A small stepper motor swivels a microplate handler through a brass wheel with 90 teeth, module 0.8 and 20° pressure angle, whose axis is 42.8 mm from the motor's; the gear on the motor shaft is to be designed, 100 a year. Measured upward from the motor's face, the 5 mm shaft ends at 14 mm and has a flat 0.5 mm deep, the wheel fills the height from 11 to 15 mm, and a turning table lies directly on the wheel. The motor hangs under a 10 mm arm and is fitted from below through a 16 mm hole with its gear already on, after which a key can reach the gear only through a 4 mm slot centred 8 mm up; the motor stalls at 0.06 N m, and the gear runs dry in room air.

The centre distance fixes the teeth: 2 x 42.8 / 0.8 - 90 = 17. That is about the fewest that a 20° hob cuts without weakening the roots. The tips measure 15.2 mm and pass the 16 mm hole with 0.4 mm a side.

The pinion is turned and hobbed from stainless 303 and passivated. Its few teeth come into mesh more often than the wheel's, so it has the harder metal of the pair.

Below the 4 mm toothed part is a hub, 11 mm across and 5 mm long. It is smaller than the 11.6 mm root circle, so the hob runs out freely. An M2.5 set screw enters the hub at mid-height and presses on the shaft's flat. With the screw in line with the slot, the teeth end 0.5 mm below the table and mesh over 3.5 mm.

At stall the teeth carry 0.06 / 0.0068 = 8.8 N, about 10 MPa at the root. They are 0.04 mm thinner than nominal, for backlash.

The model, in OpenSCAD:

```openscad
// Swivel pinion. z = 0 is the underside of the teeth, 10.5 mm above the motor's face; z points up, as in the brief.

$fn = 96;

MODULE = 0.8;
PINION_TEETH = 17;
GEAR_T = 4;
BACKLASH = 0.04;
PINION = [11, 5];  // hub diameter and length
SWIVEL_BORE = 5;
SCREW_HOLE = 2.5;

eps = 0.01;

function polar(r, angle) = [r * cos(angle), r * sin(angle)];

// Points of the arc from a through b to c, less than half a turn.
function arc(a, b, c, steps = 12) =
    let (
        u = b - a,
        v = c - a,
        centre = a + [v.y * (u * u) - u.y * (v * v), u.x * (v * v) - v.x * (u * u)] / (2 * cross(u, v)),
        p = a - centre,
        q = c - centre,
        sweep = atan2(cross(p, q), p * q)
    )
    [for (i = [0 : steps])
        let (t = sweep * i / steps)
        centre + [p.x * cos(t) - p.y * sin(t), p.x * sin(t) + p.y * cos(t)]];

// Involute spur gear, 20 degrees, a tooth on +x.
module gear(teeth) {
    r = MODULE * teeth / 2;
    base = r * cos(20);
    root = r - 1.25 * MODULE;
    tip = r + MODULE;

    function involute(at) =
        let (a = acos(min(1, base / at)))
        tan(a) * 180 / PI - a;
    function half(at) =
        (PI * MODULE / 2 - BACKLASH) / 2 / r * 180 / PI + involute(r) - involute(at);

    left = arc(polar(root, -half(root)), polar(r, -half(r)), polar(tip, -half(tip)));
    right = arc(polar(tip, half(tip)), polar(r, half(r)), polar(root, half(root)));

    circle(root);
    for (i = [0 : teeth - 1])
        rotate(i * 360 / teeth)
            polygon(concat(left, right, [[root - MODULE, 0]]));
}

difference() {
    union() {
        linear_extrude(GEAR_T) gear(PINION_TEETH);
        translate([0, 0, -PINION[1]])
            cylinder(d = PINION[0], h = PINION[1] + eps);
    }

    translate([0, 0, -PINION[1] - eps])
        cylinder(d = SWIVEL_BORE, h = PINION[1] + GEAR_T + 2 * eps);

    // Radial hole through one side of the hub
    translate([0, 0, -PINION[1] / 2])
        rotate([0, 90, 0])
            cylinder(d = SCREW_HOLE, h = PINION[0] / 2 + eps);
}
```
